Three equal trays carry the dishes on a restaurant robot, so we need 6,000 a year. Each holds 10 kg of plates and glasses, and guests lean on the rim with up to 150 N. Half a litre of spilled drink should stay in it on the level. It is wiped all day.

Datum: the middle of the surface that it stands on. The tray sits between two uprights whose faces are 396.2 mm apart; across them it is open on both sides, and the whole tray may be 480 mm wide. Its corners must stay within 275 mm of the middle, for the robot turns on the spot. The support under it is 340 mm wide over its bent edges and flat over 329 mm; from 124 mm either side of the middle it narrows to 220 mm near the uprights. The lowest tray stands on the base instead, where eight screw heads, 5.7 mm across, rise 1.7 mm above the surface at ±50 and ±160 mm across and ±87.5 mm along. Fastenings come from below at ±150 mm across and ±110 mm along: 2.9 mm screws for plastics, or ball studs with the same thread, 7 mm long. The floor must offer 410 x 340 mm.

At 6,000 a year this is a moulding. ABS is tough, wipes clean and takes the screws' threads directly in four bosses, so nothing pierces the floor.

The tray is 470 x 395 mm, which leaves 0.6 mm to each upright. Corners of 82 mm radius keep it within 274 mm of the middle. The flat floor, 459 x 384 mm, lies 9 mm below the rim and holds about 1.6 litres; where it meets the rim a 1.5 mm fillet leaves no dirt trap. Rounder corners, of 95 mm radius, would cut 4 mm off each corner of the 410 x 340 mm that the floor must offer; with 82 mm the flat floor reaches 1 mm past them.

The rim overhangs the support's flat by 70 mm, so a leaning hand bends the floor with 150 N x 68 mm = 10.2 N m. A bare 3 mm plate would sag. Eighteen ribs underneath, 8 mm deep and 1.8 mm thick, run both ways, eleven of them along the overhang. If all eleven share, the stress is about 16 MPa; the peak near the hand is to be tested, at a corner too, where the support narrows. The ribs slope up towards the rim, so the edge looks thin from the side. They pass the screw heads under the lowest tray with 1.3 mm to spare.

CAD program (CadQuery, mm):

```python
"""Tray."""

from math import radians, sqrt, tan
import cadquery as cq

WALL = 3
DRAFT = 0.6  # degrees
TAPER = tan(radians(DRAFT))
PILOT = {2.9: 2.3, 3.5: 2.8}  # pilot holes for screws that form their thread in plastic
SIDES = (1, -1)


def four(x, y):
    """The corners of a centred rectangle."""
    return [(x, y), (-x, y), (-x, -y), (x, -y)]


TRAY_W, TRAY_L, TRAY_R = 470, 395, 82
TRAY_RIM_H, TRAY_RIM_W, TRAY_DEPTH = 15, 4, 9
TRAY_H = 20
TRAY_SCREWS = four(150, 110)
TRAY_RIB, TRAY_RIBS_X, TRAY_RIBS_Y = 1.8, (0, 60, 120, 180), (0, 27.5, 55, 82.5, 110, 155)


def rounded(width, length, radius):
    """A centred rectangle with rounded corners."""
    return cq.Sketch().rect(width, length).vertices().fillet(radius)


def mirrored(*half):
    """The corners of an outline that is symmetric about u = 0, from its right half."""
    return [*half, *[(-u, v) for u, v in reversed(half) if u]]


def on_circle(x, r):
    return sqrt(r * r - x * x)


floor, rim = TRAY_H - TRAY_DEPTH, TRAY_H - TRAY_RIM_H
under = floor - WALL

tray = (
    cq.Workplane("XY", origin=(0, 0, rim))
    .placeSketch(rounded(TRAY_W, TRAY_L, TRAY_R))
    .extrude(TRAY_RIM_H, taper=1)
)
inside = rounded(TRAY_W - 2 * TRAY_RIM_W, TRAY_L - 2 * TRAY_RIM_W, TRAY_R - TRAY_RIM_W)
for plane, z, depth in (("front", floor, TRAY_DEPTH), ("back", under, under - rim)):
    tray = tray.cut(cq.Workplane(plane, origin=(0, 0, z)).placeSketch(inside).extrude(depth, taper=-2))
tray = tray.edges(">Z").fillet(1)
tray = tray.edges(
    cq.selectors.BoxSelector((-TRAY_W, -TRAY_L, floor - 0.01), (TRAY_W, TRAY_L, floor + 0.01))
).fillet(1.5)

half = [TRAY_RIB / 2 - TAPER * (under - z) for z in (-1, floor)]
for ribs, plane, side_view, across, reach, corner in (
    (TRAY_RIBS_X, "YZ", "XZ", cq.Vector(1, 0, 0), TRAY_L / 2, TRAY_W / 2),
    (TRAY_RIBS_Y, "XZ", "YZ", cq.Vector(0, 1, 0), TRAY_W / 2, TRAY_L / 2),
):
    section = (
        cq.Workplane(side_view)
        .polyline(mirrored((half[0], -1), (half[1], floor)))
        .close()
        .extrude(TRAY_W, both=True)
    )
    for place in sorted({s * v for v in ribs for s in SIDES}):
        end = reach - TRAY_R + on_circle(max(abs(place) - corner + TRAY_R, 0), TRAY_R - 2.5)
        rib = (
            cq.Workplane(plane)
            .polyline(mirrored((end - 45, 0), (end, rim + 0.5), (end, under + 0.5)))
            .close()
            .extrude(TRAY_RIB, both=True)
            .intersect(section)
        )
        tray = tray.union(rib.translate(across * place))

screws = cq.Workplane("XY").pushPoints(TRAY_SCREWS)
tray = tray.union(screws.circle(6.5 / 2).extrude(under, taper=-DRAFT))
screws = cq.Workplane("XY").pushPoints(TRAY_SCREWS)
tray = tray.cut(screws.circle(PILOT[2.9] / 2).extrude(under, taper=0.5))

result = tray
```
